Sixty wheel dressers a year need the sliding holder that lowers a diamond by hand as the wheel wears from 350 to 270 mm, under side forces of about 50 N in wet grit. It slides in a sleeve with a 20 mm reamed bore; counted up from the sleeve's lower end, an M6 key screw points at the axis at 32 and reaches to 7 from it, and a feed screw M8 × 1, which turns but does not travel, has thread from 42 to 101 and a shoulder at 102. The diamond's shank is 10 in diameter with a flat 3.5 from its axis, and sits 22 deep; at rest the diamond stands 2 clear of a new wheel, and the holder should then be level with the sleeve's end and have 2 of upward play.

Wear takes 40 off the wheel's radius, and with the 2 of clearance the quill must travel 42 down. I turn it from C45 and grind the outside to 19.99, so that it slides in the sleeve without rocking.

It is 98 long. At full feed 56 still lies in the sleeve, nearly three diameters. Its top keeps 2 below the screw's shoulder when it is fully raised.

The M8 × 1 thread fills only the top 16, and below it an 8.5 bore clears the screw. Fully lowered, about 14 of thread is still engaged.

A keyway 6.05 wide and 3 deep takes the key screw. It stops the quill from turning, and its ends stop the feed at 2 up and 42 down. Under it 2.75 of wall remains. A 10 mm bore, 22 deep, holds the diamond, with an M6 cross hole for a set screw on the shank's flat.

CAD program (OpenSCAD, mm):

```openscad
// Diamond quill, at rest. z points up; z = 0 lies 72 above the sleeve's lower end and 267 above the wheel's axis.

$fn = 96;
eps = 0.01;

WHEEL_D = 350;
DRESS_Z = 267;
DIAMOND_GAP = 2;
DIAMOND_GUIDE = 20;
DIAMOND_PLAY = 0.01;
DIAMOND_FEED = 42;
DIAMOND_OUT = 18;
DIAMOND_SHANK = [10, 22];  // diameter, depth
DIAMOND_QUILL_D = DIAMOND_GUIDE - DIAMOND_PLAY;
DIAMOND_FOOT = WHEEL_D / 2 + DIAMOND_GAP + DIAMOND_OUT - DRESS_Z;
DIAMOND_TOP = 26;
FEED_D = 8;
FEED_NUT = [DIAMOND_TOP - 16, DIAMOND_TOP];
DIAMOND_KEY_Z = -40;
DIAMOND_KEY_FLOOR = 7;
DIAMOND_KEYWAY_WIDTH = 6.05;
DIAMOND_KEYWAY = [for (z = [-DIAMOND_GAP, DIAMOND_FEED]) DIAMOND_KEY_Z + z];  // its ends stop the feed
DIAMOND_SET_HOLE_D = 6;
DIAMOND_SET_HOLE_DEPTH = 7;
DIAMOND_SET_HOLE_Z = DIAMOND_FOOT + 10;

module bore(d, z0, z1) {
    translate([0, 0, z0])
        cylinder(d = d, h = z1 - z0);
}

// A round-ended slot between the heights in ends, open to the back.
module slot(ends, floor_y, width, depth) {
    hull()
        for (z = ends)
            translate([0, floor_y, z])
                rotate([-90, 0, 0])
                    cylinder(d = width, h = depth);
}

module set_hole() {
    translate([0, DIAMOND_QUILL_D / 2 + eps, DIAMOND_SET_HOLE_Z])
        rotate([90, 0, 0])
            cylinder(d = DIAMOND_SET_HOLE_D, h = DIAMOND_SET_HOLE_DEPTH + eps);
}

module quill() {
    difference() {
        translate([0, 0, DIAMOND_FOOT])
            cylinder(d = DIAMOND_QUILL_D, h = FEED_NUT[1] - DIAMOND_FOOT);
        bore(FEED_D, DIAMOND_FOOT - eps, FEED_NUT[1] + eps);
        bore(FEED_D + 0.5, DIAMOND_FOOT - eps, FEED_NUT[0]);
        bore(DIAMOND_SHANK[0], DIAMOND_FOOT - eps, DIAMOND_FOOT + DIAMOND_SHANK[1]);
        slot(DIAMOND_KEYWAY, DIAMOND_KEY_FLOOR, DIAMOND_KEYWAY_WIDTH, DIAMOND_GUIDE / 2);
        set_hole();
    }
}

quill();
```
